Before moving a valve by hand, a fitter presses this button 4 mm down with less than 15 N to part the actuator's gears, and must be able to leave it at least 2.5 mm down. It sits on an upright, spring-lifted rod (4.4 N at rest, 7.7 N when pressed) 2.85 mm thick, with a knurled end 2.5 mm across and 4.3 mm long; from the rod's axis and the lid's top, the rod ends at z = -2, and a recess in the lid has its floor at z = -5.8, spans x = -7.2 to 17 (the lid's open side) and y = 6.7 to a front edge slanting from -4.8 to -10.3, with a 7 mm hole 5.2 mm deeper round the rod. In that side, at y = -1.6, is a ledge 7.2 x 1 mm with its lower edge at z = -8.9 and a slot 1.2 mm wide behind it. Expect splashes and 0 to 50 °C; 50,000 a year.

Pressing and locking are done by one acetal moulding, because acetal springs well and slides without grease. A 1.8 mm top plate covers the recess. A skirt hangs over the lid's side and carries the latch where a finger can push it.

The latch is a tongue 12.5 mm long, 6 mm wide and 1 mm thick, rooted at the bottom. Pushed in by 8°, its tip moves 1.8 mm, and the strain is 1.5 × 1 × 1.8 / 12.5² = 1.7%. Its hook goes under the ledge, and a nose 0.8 mm high rises behind it. The tilt lowers the hook by 12.5 × (1 - cos 8°) + 1.2 × sin 8° = 0.3 mm, so when the finger lets go, the button climbs 1.4 mm and hangs there, still 2.6 mm down. Another press frees the nose, and the tongue springs out. But the 2.6 mm holds only at the latch. From the boss to the latch, the top plate is 13 mm long and about 15 mm wide, and the spring's 6.5 N bends it by 4 × 6.5 × 13³ / (2700 × 15 × 1.8³) = 0.24 mm. The rod is thus held only 2.4 mm down, and the button as drawn misses the 2.5 mm. The hook's top must be raised 0.4 mm and the nose's top left where it is: the nose, then 0.4 mm high, still passes under the ledge, and the rod stays about 2.7 mm down. The rod's play takes a little of that, so the rod's height must be measured on the first latched buttons.

A 6 mm boss takes the rod. Its hole is 0.08 mm smaller than the knurl, so the button is simply pressed on. The hole is blind, so a thumb's push goes straight to the rod's end and does not work the grip loose.

CAD program (CadQuery, mm):

```python
"""Release button, drawn in the actuator's coordinates: the rod's axis is at x = 15.95, y = 87.57, and the lid's top at z = 150."""

from math import cos, radians, sin, tan
import cadquery as cq

MODULE_X = 33
SEAM = 128.5
BUTTON_END = 94
BUTTON_UNDER = 148.5
LATCH_Y = 86
LATCH_ROOT = 131.5
LATCH_TOP = 144
LATCH_HALF = 3
LATCH_NOSE = 0.8
ROD_D = 2.85
KNURL_D = 2.5
ROD_TOP = 148
MESHES = [(0.8, 14, 54, 127), (0.6, 15, 40, 55), (0.6, 18, 45, 57), (0.6, 18, 48, 58), (0.6, 18, 48, 84), (0.5, 14, 50, 170)]


def next_axis(at, mesh):
    module, pinion, wheel, bearing = mesh
    distance = module * (pinion + wheel) / 2
    return at[0] + distance * cos(radians(bearing)), at[1] + distance * sin(radians(bearing))


AXES = [(0, 0)]
for mesh in MESHES:
    AXES.append(next_axis(AXES[-1], mesh))
RELEASE = AXES[5]


def both_sides(half):
    return half + [(-x, y) for x, y in reversed(half)]


BUTTON_PLAN = [(9, 83), (35.7, 77), (35.7, BUTTON_END), (9, BUTTON_END)]


def turned(profile, place):
    """A profile of (diameter, z), revolved about an upright axis at the place."""
    corners = [(0, profile[0][1]), *[(d / 2, z) for d, z in profile], (0, profile[-1][1])]
    return (
        cq.Workplane("XZ", origin=(*place, 0))
        .polyline(corners)
        .close()
        .revolve(360, (0, 0, 0), (0, 1, 0))
    )


face = BUTTON_PLAN[1][0]
base = cq.Workplane("XY", origin=(0, 0, SEAM + 1))

plan = cq.Sketch().polygon([*BUTTON_PLAN, BUTTON_PLAN[0]]).vertices().fillet(1.5)
button = (
    base.placeSketch(plan)
    .extrude(BUTTON_UNDER + 1.8 - (SEAM + 1), taper=0.5)
    .faces(">Z")
    .edges()
    .fillet(1)
)

inside = (
    base.moveTo((MODULE_X + 0.4) / 2, 85)
    .rect(MODULE_X + 0.4, 30)
    .extrude(BUTTON_UNDER - (SEAM + 1), taper=1.3)
)
pocket = (
    base.moveTo((30 + face - 1.4) / 2, LATCH_Y)
    .rect(face - 1.4 - 30, 2 * 6.3)
    .extrude(LATCH_TOP + 1.5 - (SEAM + 1), taper=0.5)
)
button = button.cut(inside).cut(pocket)

# a window leaves the latch standing as a tongue
window = (
    cq.Workplane("YZ", origin=(MODULE_X, LATCH_Y, 0))
    .polyline(both_sides([(LATCH_HALF, LATCH_TOP), (LATCH_HALF, LATCH_ROOT), (5, LATCH_ROOT), (5, LATCH_TOP + 1.5)]))
    .close()
    .extrude(face - MODULE_X)
)
recess = (
    cq.Workplane("YZ", origin=(face - 0.4, LATCH_Y, (LATCH_ROOT + LATCH_TOP) / 2))
    .rect(8, LATCH_TOP - LATCH_ROOT)
    .extrude(0.4)
)
button = button.cut(window).cut(recess)

# the tongue's rib and hook
tip = cq.Workplane("XZ", origin=(face, LATCH_Y, LATCH_TOP))
rib = tip.polyline([(-0.8, -9), (-0.1, -3), (-0.1, 0), (-0.8, 0)]).close().extrude(0.6, both=True)
hook = (
    tip.polyline(
        [(-1.3, -2.4), (-1.3, 0), (-2.2, 0), (-2.2, LATCH_NOSE), (-2.4, LATCH_NOSE), (-2.7, LATCH_NOSE - 0.2), (-2.7, -1)]
    )
    .close()
    .extrude(LATCH_HALF, both=True)
)
button = button.union(rib).union(hook)

boss = turned([(6, BUTTON_UNDER - 5), (6 + 2 * 5 * tan(radians(1)), BUTTON_UNDER)], RELEASE)
bore = turned(
    [(ROD_D + 0.4, BUTTON_UNDER - 5), (KNURL_D - 0.08, BUTTON_UNDER - 4.4), (KNURL_D - 0.08, ROD_TOP)], RELEASE
)
result = button.union(boss).cut(bore)
```
